The visible front and sides of a robot's docking tower are one part. Use x from the centreline, y back from the front face and z from the floor. A level top plate, z 512.5 to 515, must fit inside: 158.8 mm to each side at the front, 160.3 at y 176, with 28.5 mm front corners. It is screwed down at x ±100, y 7.4, with its bosses ending at z 509.5. A well for the water tanks hangs from it, with its front at y 10.5. A rear housing meets the part at y 176. The dock stands on four rubber feet, whose undersides are at z 0. The inner frame offers screw bosses facing forward at y 57.5, x ±152, z 140 and 248. Below z 261 the front must stay open back to y 55 for a drawer and the robot. A status light 9 x 2 mm shows at x -116, z 481. It gets knocks and wiping, and 60,000 are made yearly.

This is the face that the customer sees, so I want no joint on the front or its corners. One ABS moulding wraps the front and both sides, 2.5 mm thick and open at top, bottom and rear. It is 326 mm wide at the rear edge and narrows by 0.5 degrees toward the front, which lets it leave the mould and gives the top plate 0.2 mm of play. The front corners have a 31 mm radius, one wall more than the plate's. The side walls' lower edge is at z 1 at y 176 and rises toward the front by the same 0.5 degrees, so that it leaves the mould. If it came down to the floor, the dock would stand on it as soon as the rubber feet give. The rear housing's edge is at z 0 at the joint, so I ask its designer to raise it by 1 mm too.

Beside the opening only the side walls remain, and they would flap. Two tabs on each side, 2.5 mm thick, screw them to the frame at y 55, where the drawer's front hides the screws. Two blocks behind the front's upper edge take the top plate's screws from above; their holes need a side core. The blocks are 6 mm wide, and if they were solid between the 2.5 mm wall and the hole, they would leave sink marks on the front. So each has a slot there, 3 mm wide, reaching from the wall 2.2 mm back and as deep as the hole, which leaves webs of 1.5 mm; the same side core forms it.

The light has a 9.2 x 2.2 mm slot. The gate is on the front, so its mark has to be polished off.

The part in build123d (millimetres):

```python
"""Front shell."""

from math import radians, tan
from build123d import *

def both(*points):
    """The points and their mirror images about x = 0."""
    return [(side * x, y) for x, y in points for side in (1, -1)]


DRAFT = 0.5
DOCK_WALL = 2.5
ROOT = 0.5
LARGE = dict(d=2.9, pilot=2.3, free=3.3, boss=6.4, deep=9.5)  # screw for plastics 2.9 x 9.5
HALF = 163
HEIGHT = 515
CORNER = 31
BAY_Y = 55
SEAM_Y = 176
DOOR_Z = (126, 261)
LIGHT = (-116, 481)
FRONT_DOTS = both((100, 7.4))
BULKHEAD_Y = 57.5
SHELL_TABS = both((152, 140), (152, 248))


def disc(d, *centres):
    return Sketch([Face(Wire.make_circle(d / 2, Plane((*at, 0)))) for at in centres or [(0, 0)]])


def outline(points, r=0, grow=0):
    """A polygon, grown outward; r rounds its corners, all alike or one by one."""
    with BuildSketch() as sketch:
        add(Face(Wire.make_polygon(points)))
        corners = [(at, radius) for at, radius in zip(points, r if isinstance(r, (list, tuple)) else [r] * len(points)) if radius]
        for at, radius in corners:
            fillet(vertices().sort_by_distance((*at, 0))[0], radius)
        if grow:
            offset(amount=grow, kind=Kind.INTERSECTION)
    return sketch.sketch


def rect(x0, x1, y0, y1, r=0, grow=0):
    x0, x1, y0, y1 = min(x0, x1) - grow, max(x0, x1) + grow, min(y0, y1) - grow, max(y0, y1) + grow
    return outline([(x0, y0), (x1, y0), (x1, y1), (x0, y1)], [k and k + grow for k in (r if isinstance(r, tuple) else [r] * 4)])


def boxes(w, h, centres, r=0):
    return Sketch([rect(x - w / 2, x + w / 2, y - h / 2, y + h / 2, r).face() for x, y in centres])


def prism(sketch, start, end, draft=DRAFT, along="z", r=0):
    """The sketch extruded from start to end, its sides leaning in by the draft; r rounds the end. Along y the sketch is (x, z), along x it is (y, z)."""
    plane, way = {"z": (Plane.XY, 1), "y": (Plane.XZ, -1), "x": (Plane.YZ, 1)}[along]
    start, end, solids = way * start, way * end, []
    for face in sketch.faces():
        solid = Solid.extrude(face.translate((0, 0, start)), (0, 0, end - start))
        if draft:
            sides = [side for side in solid.faces() if abs(side.normal_at().Z) < 0.5]
            solid = solid.draft(sides, Plane((0, 0, start), z_dir=(0, 0, end - start)), draft)
        if r:
            solid = solid.fillet(r, solid.faces().sort_by(Axis.Z)[-1 if end > start else 0].edges())
        solids.append(solid.transform_shape(plane.reverse_transform))
    return Part(solids)


def footed(shape, level, r=ROOT):
    """The wall, rib or boss with a fillet round its root on the floor at level."""
    ground = prism(rect(-250, 250, -250, 250), level - 0.3, level, 0)
    whole = (ground + shape).solid()
    top = whole.faces().sort_by(SortBy.AREA)[-2:].sort_by(Axis.Z)[-1]
    return whole.fillet(r, [edge for wire in top.inner_wires() for edge in wire.edges()]) - (ground - shape)


def pad(*sizes, root=None, **words):
    add(footed(prism(*sizes, **words), root) if root else prism(*sizes, **words))


def pocket(*sizes, **words):
    add(prism(*sizes, **words), mode=Mode.SUBTRACT)


def lean(height):
    return height * tan(radians(DRAFT))


def tub(half, low, high, mouth, end, r):
    """A drafted block along y, from its mouth to its closed end, where its two upright edges are rounded."""
    block = prism(rect(-half, half, low, high), mouth, end, DRAFT, "y").solid()
    return block.fillet(r, block.faces().sort_by(Axis.Y)[0 if end < mouth else -1].edges().filter_by(Axis.Z))


def tower(inset=0, low=0):
    """The form that the front shell and the drawer's front share."""
    return tub(HALF - inset, low, HEIGHT + 10, SEAM_Y, inset, CORNER - inset)


def slab(low, high):
    return prism(rect(-200, 200, -200, 300), low, high, 0)


BLOCK_Z = (HEIGHT - 15.5, HEIGHT - 5.5)  # the blocks that the top plate is screwed to


def top_core(dots, reach=HEIGHT + 1):
    return prism(disc(LARGE["pilot"], *dots), reach, BLOCK_Z[0] + 1, 0)


def door_opening():
    return prism(rect(-200, 200, -10, DOOR_Z[1] + lean(BAY_Y)), 0, BAY_Y, DRAFT, "y")


with BuildPart() as shell:
    add(tower(low=1) & slab(0, HEIGHT))  # stays off the floor when the rubber feet give
    add(tower(DOCK_WALL, -10), mode=Mode.SUBTRACT)
    add(door_opening(), mode=Mode.SUBTRACT)
    for x, z in SHELL_TABS:
        pad(rect(x - 5 * x / abs(x), x + 8.5 * x / abs(x), z - 6, z + 6), BAY_Y, BULKHEAD_Y, 0, "y")
    pocket(disc(LARGE["free"], *SHELL_TABS), BAY_Y, BULKHEAD_Y, 0, "y")
    pad(boxes(6, 10, [(x, sum(BLOCK_Z) / 2) for x, _ in FRONT_DOTS]), DOCK_WALL, 10.2, DRAFT, "y")
    add(top_core(FRONT_DOTS), mode=Mode.SUBTRACT)
    pocket(boxes(3.1, 2.3, [(x, DOCK_WALL + 1.15) for x, _ in FRONT_DOTS]), HEIGHT + 1, BLOCK_Z[0] + 1)  # 3 x 2.2 at the blocks' tops; prevents sink marks on the front
    pocket(boxes(9.2, 2.2, [LIGHT], 1), 0, DOCK_WALL, 0, "y")

result = shell.part
```
